Between the end of a welding boom and the trim slides of its torch, something must hold the slides forward so that two flux hoses can follow the torch. The torch moves 20 mm each way, both sideways and in height. The hoses leave the boom's end plate 37 mm or more above the room used here and end on the torch 50 mm beyond this piece's front, 10 mm higher and up to 6 mm further out; they kink below 120 mm bend radius. Both neighbours are fastened with four M5 screws on a 28 mm square. A push of 100 N can act on the wire's end, 473 mm from the end plate. We build 30 a year.

The hoses set the length. At both trims' ends they are shifted 30 mm in height and 26 mm sideways, 40 mm in all, and take an S-bend of radius L² / (4 x 40) + 40 / 4. For 120 mm, L must be about 133 mm, of which the torch gives 50. A 100 mm spacer makes L 150 mm and the radius about 150 mm.

The section is 50 mm square, so the M5 threads keep 11 mm from their centres to the edge. The push gives 100 N x 0.473 m = 47 N m at the end plate. Tipping over one edge, the two far screws lie 39 mm away and carry 0.6 kN each. Threads 13 mm deep in aluminium take that easily.

Nothing asks for a shaped body, so it is sawn from 6061-T6 square bar and tapped at both ends in a jig. It weighs about 0.7 kg, which matters at the end of a boom.

The part in build123d (millimetres):

```python
"""Head spacer."""

import math
from build123d import *

PITCH = {3: 0.5, 4: 0.7, 5: 0.8, 6: 1, 8: 1.25, 10: 1.5, 12: 1.75, 16: 2, 20: 2.5}


def corners(x, y, centre=(0, 0)):
    return [(centre[0] + a * x, centre[1] + b * y) for a in (-1, 1) for b in (-1, 1)]


SPACER_W, SPACER_L = 50, 100  # the hoses bend along it as the torch is trimmed
SLIDE_BOLTS = corners(14, 14)
UP, DOWN, FRONT, BACK, NEAR, FAR = (0, 0, 1), (0, 0, -1), (1, 0, 0), (-1, 0, 0), (0, -1, 0), (0, 1, 0)
ACROSS = {UP: FRONT, DOWN: FRONT, FRONT: FAR, BACK: NEAR, NEAR: FRONT, FAR: BACK}
FROM_TOP = (Align.CENTER, Align.CENTER, Align.MAX)
CUT = Mode.SUBTRACT


def facing(way, x=0, y=0, z=0, across=None):
    """The plane through a point that looks that way; on upright planes y points up."""
    return Plane((x, y, z), across or ACROSS[way], way)


def level(z):
    return Plane.XY.offset(z)


def about(size, centre=0):
    return centre - size / 2, centre + size / 2


def holes(plane, points, diameter, depth):
    with Locations(plane), Locations(*points):
        Cylinder(diameter / 2, depth, align=FROM_TOP, mode=CUT)


def blind_threads(plane, points, size, depth):
    holes(plane, points, size, depth)
    holes(plane, points, round(size - PITCH[size] + 0.01, 1), depth + math.ceil(3 * PITCH[size]))


def block(xs, ys, zs, mode=Mode.ADD):
    with Locations((xs[0], ys[0], zs[0])):
        Box(xs[1] - xs[0], ys[1] - ys[0], zs[1] - zs[0], align=Align.MIN, mode=mode)


with BuildPart() as spacer:
    block(about(SPACER_W), about(SPACER_W), (0, SPACER_L))
    for end in (level(SPACER_L), facing(DOWN)):
        blind_threads(end, SLIDE_BOLTS, 5, 13)

result = spacer.part
```
